- A cross-beam at the end of a satellite's truss. It carries the hinge of a folding antenna at each end.
- Datum: the beam's middle. The hinge axes are parallel, 960 mm to each side, and 65 mm off the beam's centre line.
- Each hinge has two fixed leaves whose inner faces are 90 mm apart. Two 6 mm shoulder screws locate each leaf, 40 and 85 mm inboard of the hinge axis. Their M5 threads go into a tapped plate, 8 mm thick, that is bonded inside the tube behind each leaf.
- Two truss plates, 10 mm thick, hold the beam at 835 to 845 mm from its middle. They are cut to suit its section.
- One leaf of each hinge takes the motor's torque, 40 N m at most.
- Launch puts up to 750 N on each hinge.
- One a year.

The leaves fix one side of the section: a tube 90 mm across fills the space between them, and no packers are needed. The other side is 60 mm.

Bending is mild. The 750 N acts 120 mm outside the truss plate and makes 90 N m, or 5.2 MPa, and the motor's torque adds about half as much. The screw holes decide the wall. One leaf passes 40 N m through two screws 45 mm apart, which is 890 N on each. The shoulder fills 2 mm of the 3 mm wall, and on 6 x 2 mm that gives 74 MPa, comfortable for 6061.

The beam is sawn from box section to 1,890 mm. It ends 15 mm short of each hinge axis and leaves 22 mm of metal beyond the outer holes. All eight holes are reamed to 6.02 mm at assembly, each pair in one set-up through leaf and wall, with the hinge clamped in its jig; the plate behind is tapped in the same set-up. Pairs made apart wouldn't match within the few hundredths of a millimetre that the shoulders leave. The beam and its leaves are then marked, and stay together.

CAD program (build123d, mm):

```python
"""Tip beam."""

from build123d import *

LEAF_T = 10
LEAF_GAP = 5
PACKER_T = LEAF_T + LEAF_GAP
LEAF_SCREWS = (40, 85)
FIT_HOLE = 6.02
WIND_Z = 960
SPINE = 60
SPINE_WALL = 3
SPINE_FROM = 15
TIP_BEAM_W = SPINE + 2 * PACKER_T
TIP_BEAM_L = 2 * (WIND_Z - SPINE_FROM)


def bores(*holes):
    """Cutters for holes given as (mouth, direction, diameter, depth)."""
    return [Solid.make_cylinder(d / 2, depth, Plane(at, z_dir=way)) for at, way, d, depth in holes]


def box_tube(w, h, wall, start, end, *holes):
    """Along z, w wide in x."""
    with BuildPart() as part:
        with BuildSketch(Plane.XY.offset(start)):
            Rectangle(w, h)
            Rectangle(w - 2 * wall, h - 2 * wall, mode=Mode.SUBTRACT)
        extrude(amount=end - start)
        if holes:
            add(bores(*holes), mode=Mode.SUBTRACT)
    return part.part


def spine(start, end, *spots, width=SPINE, holes=()):
    return box_tube(SPINE, width, SPINE_WALL, start, end, *holes, *[((0, s * width / 2, z), (0, -s, 0), FIT_HOLE, SPINE_WALL) for z in spots for s in (-1, 1)])


result = spine(-TIP_BEAM_L / 2, TIP_BEAM_L / 2, *[s * (WIND_Z - z) for s in (-1, 1) for z in LEAF_SCREWS], width=TIP_BEAM_W)
```
